In a small outrunner motor, this piece links shaft, magnet ring and propeller, turning at up to 60,500 rpm with 20 mN m. Take the axis and the plane of the shaft's 2.5 mm shoulder as datum, heights positive towards the propeller, in mm: the shaft's seat is 2.02 across; the propeller's 9.6 hub sits at height 2.5 and its two M2 screws, 5 apart, reach down to height 0; the steel ring, 18.4 outside and 16.9 inside, ends at height 1.0; inside it stand twelve magnets, each 23.6° wide and 0.73 thick, ending at −1.25, and the fixed stator core, 15.0 across, reaches up to −1.5 and its windings up to −0.4. The windings need cooling air, and 12,000 pieces are made a year.

At 60,500 rpm, every fit must run true to one axis. Spigot, rim and shaft bore are therefore turned in one chucking from 6061 aluminium; comb, vents and screw holes are milled afterwards.

The bore is 2.00 mm for a press on the 2.02 mm seat. The 16.93 mm spigot presses into the 16.9 mm ring, whose end rests on the cap's rim.

The hub keeps the full 2.5 mm for the screw threads, while the web round it is 1.2 mm. Three curved vents, 2.5 mm wide, let air to the windings and leave three spokes about 3.3 mm wide at their narrowest.

The spigot's end is a comb with twelve pockets of 24°. Each takes a 23.6° magnet, so the magnets are spaced and seated at one depth without a jig, 0.8 mm deep in the comb.

CAD program (build123d, mm):

```python
"""Bell cap. Three-spoke cap with a comb for the magnets; z = 0 is the inner face of its hub, the propeller sits on z = CAP_H."""

from math import cos, radians, sin
from build123d import *

M2 = 2.0
STATOR_AT = 4.5
LAMINATION_T = 0.2
LAMINATIONS = 20
STACK_H = LAMINATIONS * LAMINATION_T
BELL_D = 18.4
BELL_BORE = 16.9
BELL_SEAM = 11.0
BELL_END = 12.5
MAGNETS = 12
MAGNET_H = 4.5
MAGNET_AT = STATOR_AT + (STACK_H - MAGNET_H) / 2
CAP_HUB_D, CAP_H, CAP_WEB, SPIGOT_D, SPIGOT_BORE = 8.4, 2.5, 1.2, BELL_BORE + 0.03, 15.6
CAP_AT = BELL_END - CAP_H
POCKET_ARC, COMB_H, COMB_ROOT = 24.0, 0.8, MAGNET_AT + MAGNET_H - CAP_AT  # the cap's comb spaces and seats the magnets
SPOKES, VENT_R, VENT_W, VENT_ARC = 3, 5.95, 2.5, 62.0
COLLAR_BORE = 2.0
CAP_CHAMFER = 0.4
LEAD_IN = 0.2
PROP_SCREW_R = 2.5


def polar(r, angle):
    return r * cos(radians(angle)), r * sin(radians(angle))


def turned(profile):
    """The (r, z) face that a round piece is revolved from."""
    return Face(Wire.make_polygon([(r, 0, z) for r, z in profile]))


seam, floor, tips = BELL_SEAM - CAP_AT, CAP_H - CAP_WEB, COMB_ROOT - COMB_H
with BuildPart() as cap:
    revolve(turned([(COLLAR_BORE / 2, LEAD_IN), (COLLAR_BORE / 2 + LEAD_IN / 2, 0), (CAP_HUB_D / 2, 0), (CAP_HUB_D / 2, floor), (SPIGOT_BORE / 2, floor),
                    (SPIGOT_BORE / 2, tips), (SPIGOT_D / 2 - LEAD_IN, tips), (SPIGOT_D / 2, tips + LEAD_IN), (SPIGOT_D / 2, seam), (BELL_D / 2, seam),
                    (BELL_D / 2, CAP_H - CAP_CHAMFER), (BELL_D / 2 - CAP_CHAMFER, CAP_H), (COLLAR_BORE / 2, CAP_H)]))
    with BuildSketch(Plane.XY.offset(COMB_ROOT)):
        with PolarLocations(0, MAGNETS):
            Polygon(*(polar(r, side * POCKET_ARC / 2) for r, side in ((VENT_R, -1), (BELL_D / 2, -1), (BELL_D / 2, 1), (VENT_R, 1))), align=None)
    extrude(amount=-COMB_H, mode=Mode.SUBTRACT)
    with BuildSketch():
        with PolarLocations(0, SPOKES):
            SlotArc(Edge.make_circle(VENT_R, start_angle=-VENT_ARC / 2, end_angle=VENT_ARC / 2), VENT_W)
    extrude(amount=CAP_H, mode=Mode.SUBTRACT)
    with PolarLocations(PROP_SCREW_R, 2):
        Hole(M2 / 2)

result = cap.part
```
